- Purpose: a fixed stop on a tractor's front axle that catches the steering arm at 53 degrees of lock, before the tie rod reaches dead centre.
- Datum: the kingpin's axis, with heights measured along it from the wheel's centre.
- Kingpin boss: a flat face 32 mm inboard of the axis, reaching up to 216 mm.
- Axle beam: its top rises from 166 mm at the boss to 176 mm at 105 mm inboard. The flat is 50 mm wide, centred on the axis.
- Steering arm: sweeps past with its underside at 216.5 mm.
- Peg under the arm: 18 mm in diameter, 12 mm long. At full lock its centre is 68 mm inboard and 32 mm behind the axis, and it arrives from behind.
- Peg force: up to 9 kN.
- Stones and mud; 200 a year.

The peg strikes from behind, so a flat plate standing lengthwise on the beam can meet it with its rear face, 23 mm behind the axis. That face is still over the beam's 25 mm half-flat.

I laser-cut it from 12 mm S355 and weld it to both beam and boss. Its top is at 214 mm: 2.5 mm under the arm, yet overlapping the peg by 9.5 mm. It reaches 85 mm inboard at the top and 105 mm at the foot, so the contact at 68 mm is well inside the edge.

If the 65 mm foot alone held it, 9 kN at 38 mm height would give about 220 MPa, within S355's yield. The weld to the boss lowers that. The corner between boss and beam is cut off by 8 mm to clear the weld already there.

The part in FreeCAD (millimetres):

```python
"""Steering stop. It stands on the beam against the boss: X runs inward from the kingpin, Y up it."""

import math
import FreeCAD as App
import Part
from FreeCAD import Vector

FRONT_R = 310
PLATE_T = 12
AXLE_SECTION = (70, 70, 5)
AXLE_Z = 435
KINGPIN_LEAN = 8
BOSS = (44, 216)
ARM_AT = BOSS[1] + 0.5
BOSS_SECTION = (80, 64)


beam = lambda x: (AXLE_Z + AXLE_SECTION[0] / 2 - FRONT_R) / math.cos(math.radians(KINGPIN_LEAN)) + x * math.tan(math.radians(KINGPIN_LEAN))
boss, top = BOSS_SECTION[1] / 2, ARM_AT - 2.5

points = [
    Vector(boss, beam(boss) + 8, 0),
    Vector(boss + 8, beam(boss + 8), 0),
    Vector(105, beam(105), 0),
    Vector(85, top, 0),
    Vector(boss, top, 0),
]
plate = Part.Face(Part.makePolygon(points + points[:1])).extrude(Vector(0, 0, PLATE_T))

corner = Vector(85, top, PLATE_T / 2)
result = plate.makeFillet(6, [e for e in plate.Edges if e.CenterOfMass.distanceToPoint(corner) < 0.01])
Part.show(result)
```
